A mower brand sells one machine in several colours, so the coloured top must come off by hand with a flat lever and go back on. It hides the screws beneath and sheds rain. Datum: ground under the rear axle; x right, y forward, z up, in mm.

- The shell below has six slots, 10.6 x 3.8, with catching edges at (±120, 356, 146), (±146, 24, 205) and (±124, -48, 205).
- The cover's edge meets the shell along a line that runs from z 132 at the nose (y 419) to 236 above the wheels (x ±188, y 54) and 210 at the tail (y -110).
- A console up to 160 wide rises through it from y -102 to 188.
- A charging nose 98 wide stands through the front, from y 358 forwards.
- Total height at most 280.
- Years of sun; hand pressure; repeated removal; 100,000 a year.

ASA keeps its colour and toughness in sunlight, and moulding gives the curved skin, 3.2 mm thick, in any colour.

The cover clips on, since screws would show and slow a colour change. Six arms hang from its underside, each 9.5 mm wide and 1.7 mm thick at the tip. Each barb catches the shell's slot by about 0.65 mm. An arm roughly 18 mm long then bends to a strain of 1.5 x 1.9 x 0.65 / 18² = 0.6 %, low enough for repeated removal. A level upper face on the barb would lie square to the pull, and a lever would only lock it against the slot's edge until something breaks. So that face falls at 45° from the arm to the barb's tip, and a pull bends the arm back. With ASA's modulus of 2200 MPa the bending takes 2200 x 9.5 x 1.9³ x 0.65 / (4 x 18³) = 4 N, and with friction of 0.5 the pull is 4 x (1 + 0.5) / (1 - 0.5) = 12 N a clip, which a lever gives easily. The two front arms are longer, about 29 mm, and bend at 2200 x 9.5 x 2.0³ x 0.65 / (4 x 29³) = 1.1 N, so their clips let go at about 3 N each; together that is still more than the whole cover's weight of 5.5 N, should the mower be turned over. A slope on the outer 0.7 mm alone wouldn't do: a cover sitting 0.1 mm to one side would bring the level rest under the slot's edge and lock again. The barbs lie across the draw, so each needs a slide in the mould.

The opening round the console is 170 mm wide at most. A lip runs down round it, which stiffens the edge.

At the front a slot, open ahead, clears the charging nose by about half a millimetre a side. The front edge has a shallow flat for the gate.

CAD program (build123d, mm):

```python
"""Top cover."""

import math
from build123d import *

WALL = 3.2
PLAY = 0.3  # between moulded faces that run
COVER_OPENING = [(66, -125), (71, -22, 100), (84, 25, 150), (85, 110, 200), (78, 196, 12)]
HOOKS = [(120, 356, 146, -90), (146, 24, 205, 0), (124, -48, 205, 0)]  # x, y, height of the catch, heading of the barb
HOOK_WIDTH, HOOK_T, BARB = 10, 2.2, 0.6
NOSE = [(45, 356, 5), (45, 415, 5)]
NOSE_CAP = [(49, 358, 2), (49, 423, 4)]
CUT = Mode.SUBTRACT
SIDES = (-1, 1)


def slope(degrees):
    return math.tan(math.radians(degrees))


def polar(r, degrees):
    return r * math.cos(math.radians(degrees)), r * math.sin(math.radians(degrees))


def both(*spots):
    """Each spot on the left and on the right."""
    return [(side * s[0], *s[1:]) for s in spots for side in SIDES]


def whole(half):
    """A symmetric outline from its right half."""
    return [*half, *((-c[0], *c[1:]) for c in reversed(half))]


def rect(width, length, r=0, at=(0, 0)):
    return [(at[0] + u * width / 2, at[1] + v * length / 2, r) for u, v in ((1, -1), (1, 1), (-1, 1), (-1, -1))]


def contour(corners, grow=0.0):
    """A closed outline through corners (x, y, and a radius if it is round), moved outward by grow."""
    if sum(a[0] * b[1] - a[1] * b[0] for a, b in zip(corners, [*corners[1:], corners[0]])) < 0:
        corners = corners[::-1]
    points, turns = [Vector(c[:2]) for c in corners], []
    for k, corner in enumerate(corners):
        u, v = (points[k] - points[k - 1]).normalized(), (points[(k + 1) % len(points)] - points[k]).normalized()
        tip = points[k] + (u + v).cross(Vector(0, 0, grow)) / (1 + u.dot(v))
        turn = math.atan2(u.cross(v).Z, u.dot(v))
        r = max(corner[2] + grow * math.copysign(1, turn), 0.3) if any(corner[2:]) else 0
        run = r * math.tan(abs(turn) / 2)
        turns.append((tip - u * run, tip + (v - u).normalized() * r * (1 / math.cos(turn / 2) - 1), tip + v * run) if r else (tip,))
    edges = []
    for turn, after in zip(turns, [*turns[1:], turns[0]]):
        if len(turn) > 1:
            edges.append(Edge.make_three_point_arc(*turn))
        edges.append(Edge.make_line(turn[-1], after[0]))
    return Wire(edges)


def prism(corners, z0, z1, draft=1.0, grow=0.0, on=Plane.XY):
    """An outline drawn from its root at z0 to z1, narrowing by the draft."""
    if not draft:
        return Solid.extrude(on.offset(z0) * Face(contour(corners, grow)), on.z_dir * (z1 - z0))
    return Solid.make_loft([on.offset(z0) * contour(corners, grow), on.offset(z1) * contour(corners, grow - abs(z1 - z0) * slope(draft))], ruled=True)


UP = (0, 0, 1)
FLOW = None


def eased(line, blends):
    """The straight and curved spans of a polyline with blended corners, as control points."""
    spans, last = [], None
    for a, b, ra, rb in zip(line, line[1:], blends, blends[1:]):
        p, q = (a + (b - a) * min((ra or 0) / (b - a).length, 0.45), b + (a - b) * min((rb or 0) / (b - a).length, 0.45))
        if ra is FLOW or rb is FLOW:
            p = q = (a + b) / 2 if ra is rb else q if ra is FLOW else p
        if ra != 0:
            spans.append([last, a, p])
        if ra is not FLOW and rb is not FLOW:
            spans.append([p, q])
        last = q
    return spans


def patches(net, along, across):
    """The net as rows of tangent Bezier patches."""
    ribs = [eased(rib, across) for rib in net]
    strips = [[eased([rib[k][m] for rib in ribs], along) for m in range(len(span))] for k, span in enumerate(ribs[0])]
    return [[[line[j] for line in strip] for j in range(len(strip[0]))] for strip in strips]


def sunk(net, depth):
    """The net moved inward by depth, mitred at its creases."""
    def point(j, i):
        normals, shift, here = [], Vector(), net[j][i]
        for a, b in ((-1, -1), (-1, 1), (1, -1), (1, 1)):
            if 0 <= j + a < len(net) and 0 <= i + b < len(net[0]):
                corner = (net[j + a][i] - here).cross(net[j][i + b] - here)
                cell = (net[j + a][i] - net[j][i + b]).cross(net[j + a][i + b] - here)
                normals.append(((corner.normalized() + cell.normalized() * 0.3) * a * b).normalized())
        for _ in range(12):
            shift += sum((n * (depth - n.dot(shift)) for n in normals), Vector()) / len(normals)
        return here + Vector(shift.X if here.X else 0, shift.Y, shift.Z)
    return [[point(j, i) for i in range(len(net[0]))] for j in range(len(net))]


def shifted(net, *way):
    return [[p + Vector(way) for p in rib] for rib in net]


def netted(ribs):
    return [[Vector(p) for p in rib] for rib in ribs]


def skin(outer, inner, along, across):
    """The solid between two nets, right half and left half."""
    a, b = patches(outer, along, across), patches(inner, along, across)
    grids = [p for side in (a, b) for strip in side for p in strip]
    for end in (0, -1):
        grids += [[p[end], q[end]] for p, q in zip(a[end], b[end])]
        grids += [[[line[end] for line in p[end]], [line[end] for line in q[end]]] for p, q in zip(a, b)]
    grids = [g for g in grids if any(abs(p.X) > 1e-6 for line in g for p in line)]
    return Solid(Shell([Face.make_bezier_surface([[(side * p.X, p.Y, p.Z) for p in line] for line in g]) for g in grids for side in (1, -1)]))


def under(net, depth, along, across):
    """What lies within depth under a skin, from the middle of its wall; a negative depth gives what lies over it."""
    middle = sunk(net, WALL / 2)
    return skin(middle, shifted(middle, 0, 0, -depth), along, across)


COVER = [
    [(0, 419, 132), (0, 416, 138), (0, 413, 144), (0, 409, 152), (0, 310, 218), (0, 170, 245)],
    [(105, 419, 132), (104, 416, 138), (102, 413, 144), (100, 409, 152), (50, 310, 218), (20, 170, 245)],
    [(182, 404, 133), (180, 402, 139), (177, 399, 146), (174, 396, 153), (100, 295, 217), (40, 165, 244)],
    [(199, 335, 147), (196, 333, 154), (192, 330, 162), (188, 327, 171), (114, 262, 220), (50, 155, 244)],
    [(198, 268, 160), (194, 267, 168), (190, 265, 177), (185, 263, 185), (116, 225, 226), (55, 145, 244)],
    [(171, 165, 186), (165, 162, 199), (159, 159, 212), (153, 155, 224), (106, 150, 237), (58, 125, 244)],
    [(175, 108, 201), (165, 108, 211), (154, 110, 219), (145, 110, 229), (102, 112, 238), (60, 100, 244)],
    [(188, 54, 236), (172, 47, 242), (141, 56, 224), (132, 56, 232), (98, 56, 238), (60, 56, 243)],
    [(191, -44, 235), (171, -32, 245), (126, -12, 222), (118, -12, 230), (92, -10, 234), (58, 0, 237)],
    [(162, -81, 223), (147, -65, 237), (115, -54, 223), (108, -51, 227), (86, -42, 230), (56, -25, 233)],
    [(122, -103, 211), (116, -89, 225), (105, -80, 224), (100, -76, 225), (80, -62, 228), (54, -40, 231)],
    [(52, -110, 210), (52, -102, 223), (52, -93, 224), (52, -86, 225), (52, -72, 227), (52, -50, 230)]]
COVER_BLENDS = [0, FLOW, FLOW, FLOW, 25, 18, 5, 9, FLOW, FLOW, 14, 0], [0, 2.5, 3, 3, FLOW, 0]


def hook_plane(x, y, z, heading):
    """At a cover hook's catch: x points the way of its barb."""
    return Plane((x, y, z), x_dir=(math.copysign(1, x) * polar(1, heading)[0], polar(1, heading)[1], 0), z_dir=UP)


net, hooks = netted(COVER), [hook_plane(*h) for h in both(*HOOKS)]
with BuildPart() as cover:
    add(skin(net, sunk(net, WALL), *COVER_BLENDS))
    add(prism(whole(COVER_OPENING), 210.5, 250, -0.6, grow=2) & under(net, 13, *COVER_BLENDS))  # lip round the console's opening
    with BuildPart(mode=Mode.PRIVATE) as arms:
        add([prism(rect(HOOK_T - 0.5, HOOK_WIDTH - 0.5, 0, (-HOOK_T / 2, 0)), -4, 45, -0.5, on=h) for h in hooks])
    add(arms.part & under(net, 60, *COVER_BLENDS))
    barb = [(-1, -3.6), (-0.4, -3.6), (BARB + PLAY, -0.8), (-0.3, 0.4), (-1, 0.4)]  # falls at 45 degrees from the arm to its tip, so that a pull frees it
    add([h * prism(barb, 1 - HOOK_WIDTH / 2, HOOK_WIDTH / 2 - 1, 0, on=Plane.XZ) for h in hooks])
    add(prism(whole(COVER_OPENING), 200, 250, 0.6, grow=0.2), mode=CUT)
    add(prism(whole([(NOSE_CAP[0][0], NOSE[0][1], 4), (NOSE_CAP[0][0], 440)]), 120, 200, 0.6, grow=1.2), mode=CUT)
    add(prism(rect(200, 10, 0, (0, COVER[0][0][1] + 3.6)), 125, 140, 0.6), mode=CUT)  # flat for the gate

result = cover.part
```
